A stiff cup ties the wearer's right calf to the leg strut of a load frame. It steers the leg and carries no weight, but must take a 100 N push from any side.

Datum: the cuff's upright axis. Angles run from the leg's outside toward the rear; heights are below the knee axis.

- Strut: concave seat of 64 mm radius, with radial M4 threads at −19° / 78 mm, 3° / 125 mm and 3° / 178 mm. Screws go in from the leg's side.
- Inside, the calf and its padding need a radius of at least 60 mm.
- A soft band closes the cuff from 113° to 253°.
- Band strap: 38 mm wide, passes through the cup at 75° / 133 mm.
- Strap of the lace-dial plate: 60 mm wide, passes through at −34° / 134 mm. The plate, 66 × 80 mm, lies outside at −72°.
- Rain, sweat, knocks.
- 200 a year.

A tough, slightly springy cup suits a calf better than a rigid one, so I take 2 mm polycarbonate. The surface is a plain cylinder of 64 mm outer radius. It can be routed flat and rolled hot over a simple form, with no mould.

The cup spans 210°, from −102° to 108°, so it holds the leg from front and rear, and leaves the rest to the band. It is 147 mm high at the strut, which covers all three screws with at least 19 mm to spare, and falls to about 100 mm toward both ends.

The screw holes are 4.5 mm. Each strap gets a 4 mm slot, 5 mm longer than the strap is wide, so the webbing turns round the edge without bunching. Three windows toward the rear and a fourth under the dial plate take out mass. All corners of the windows are rounded, as sharp ones would start cracks in polycarbonate.

The part in build123d (millimetres):

```python
"""Right calf shell.

X is forward, Y the wearer's left, Z up. The origin is on the knee axis; the cuff's upright axis stands at x = -4, y = 70.5.
The left shell is laid out, with its axis at y = -70.5, and mirrored at the end.
"""

import math
from collections import namedtuple
from functools import cache
from build123d import *

SLOT_W = 4
SHELL_T = 2
SHELL_HOLE = 4.5
Cuff = namedtuple("Cuff", "x y radius edges liner band window strap_angle dial_angle dial_z plate clip_angle screws")
CALF_CUFF = Cuff(-4, -70.5, 64, [(-102, -186, -86), (-60, -192, -74), (-20, -197, -50), (10, -197, -50), (50, -193, -70), (108, -182, -80)],
                 [(-102, -186), (-20, -197), (10, -197), (108, -184)], [(113, -180, -78), (160, -174, -78), (210, -172, -80), (253, -176, -86)], 36, 99, -72, -134, (66, 80), -119, [(-19, -78), (3, -125), (3, -178)])
CUFF_WINDOWS = [[(-14, -33), (-14, 33), (15, 8), (15, -8)], [(-6, 35), (23, 11), (26, 33)], [(-4, -33), (23, -11), (25, -28)]]
CUFF_WINDOW_R, DIAL_WINDOW = (4.5, 2.5, 2.5, 8), [(-22, -27), (14, -30), (14, 30), (-22, 27)]  # the last lies under the dial plate
CUFF_STRAP_W = 38
CUFF_STRAP_REACH = 27
PLATE_STRAP_W = 60


def sin(angle):
    return math.sin(math.radians(angle))


def cos(angle):
    return math.cos(math.radians(angle))


def frame(origin, x_dir, z_dir):
    return Plane(origin, x_dir, z_dir).location


def point(place, x=0, y=0, z=0):
    return (place * Pos(x, y, z)).position


def way(place, x=0, y=0, z=0):
    return point(place, x, y, z) - place.position


def between(rows, at):
    """The values of a table of rows at a point between two of them."""
    a, b = next(((a, b) for a, b in zip(rows, rows[1:]) if at <= b[0]), rows[-2:])
    return [u + (v - u) * (at - a[0]) / (b[0] - a[0]) for u, v in zip(a[1:], b[1:])]


def rounded(corners, radius):
    with BuildSketch() as sketch:
        with BuildLine():
            FilletPolyline(*corners, radius=radius, close=True)
        make_face()
    face = sketch.sketch.face()
    return face if face.normal_at().Z > 0 else -face


def bore(place, diameter, depth, lead=0):
    """A flat-bottomed hole down -Z from a place, with a lead-in chamfer."""
    r = diameter / 2
    mouth = [(r + lead, 0, 0), (r, 0, -lead)] if lead else [(r, 0, 0)]
    return place * Solid.revolve(Face(Wire.make_polygon([(0, 0, 0), *mouth, (r, 0, -depth), (0, 0, -depth)])), 360, Axis.Z)


DOWN = Rot(180, 0, 0)


def on_cuff(cuff, angle, z, out=0):
    """A place on a cuff's shell: X round the limb, Y up, Z outward."""
    radial = Vector(-sin(angle), cos(angle), 0)
    return frame(Vector(cuff.x, cuff.y, z) + radial * (cuff.radius + out), (-cos(angle), -sin(angle), 0), radial)


def round_cuff(cuff, arc, out=0):
    """A place an arc's length round the shell from a place on it."""
    return Pos(0, 0, -cuff.radius) * Rot(0, math.degrees(arc / cuff.radius), 0) * Pos(0, 0, cuff.radius + out)


def strap_place(cuff):
    return on_cuff(cuff, cuff.strap_angle, sum(cuff.edges[-1][1:]) / 2 - 2)


def dial_place(cuff):
    return on_cuff(cuff, cuff.dial_angle, cuff.dial_z)


def shell_screws(cuff, out=0):
    """Places on the shell, Z toward the limb."""
    return [on_cuff(cuff, angle, z, out) * DOWN for angle, z in cuff.screws]


def rolled(cuff, edges, first, last, out, thickness, corner=7):
    """Sheet rolled round a cuff from one angle to another; edges gives its lower and upper z at an angle."""
    count = round((last - first) / 8)
    with BuildPart() as sheet:
        for k in range(count + 1):
            angle = first + (last - first) * k / count
            low, high = (sum(z) / 3 for z in zip(*(edges(angle + a) for a in (-10, 0, 10))))
            back = corner * ((k in (0, count)) + (k in (1, count - 1)) / 7)
            rim = ((low + back, out - thickness - 1), (low + back, out + 1), (high - back, out + 1), (high - back, out - thickness - 1))
            add(Face(Wire.make_polygon([on_cuff(cuff, angle, z, off).position for z, off in rim])))
        loft()
        with BuildSketch(Plane((cuff.x, cuff.y, 0), x_dir=way(on_cuff(cuff, first - 10, 0), z=1), z_dir=(0, 0, 1))):
            Circle(cuff.radius + out)
            Circle(cuff.radius + out - thickness, mode=Mode.SUBTRACT)
        extrude(amount=300, both=True, mode=Mode.INTERSECT)
    return sheet.part


def shell_span(cuff):
    return cuff.edges[0][0], cuff.edges[-1][0]


def shell(cuff):
    """The half shell that cups the limb."""
    middle = on_cuff(cuff, cuff.window, sum(between(cuff.edges, cuff.window)) / 2 + 3)
    with BuildPart() as body:
        add(rolled(cuff, lambda angle: between(cuff.edges, angle), *shell_span(cuff), 0, SHELL_T))
        for place, window, radius in zip([middle] * len(CUFF_WINDOWS) + [dial_place(cuff)], CUFF_WINDOWS + [DIAL_WINDOW], CUFF_WINDOW_R):
            loft([place * Pos(0, 0, out) * rounded([(x * (1 + out / cuff.radius), y) for x, y in window], radius) for out in (1, -10)], ruled=True, mode=Mode.SUBTRACT)
        for place, width in ((strap_place(cuff) * round_cuff(cuff, -CUFF_STRAP_REACH), CUFF_STRAP_W), (dial_place(cuff) * round_cuff(cuff, plate_slot(cuff)), PLATE_STRAP_W)):
            with BuildSketch(Plane(place)):
                SlotOverall(width + 5, SLOT_W, rotation=90)
            extrude(amount=8, both=True, mode=Mode.SUBTRACT)
        add([bore(place, SHELL_HOLE, 3 * SHELL_T) for place in shell_screws(cuff, -2 * SHELL_T)], mode=Mode.SUBTRACT)
    return body.part


@cache
def make_left_calf_shell():
    return shell(CALF_CUFF)


def plate_slot(cuff):
    return cuff.plate[0] / 2 + 9


result = mirror(make_left_calf_shell(), Plane.XZ)
```
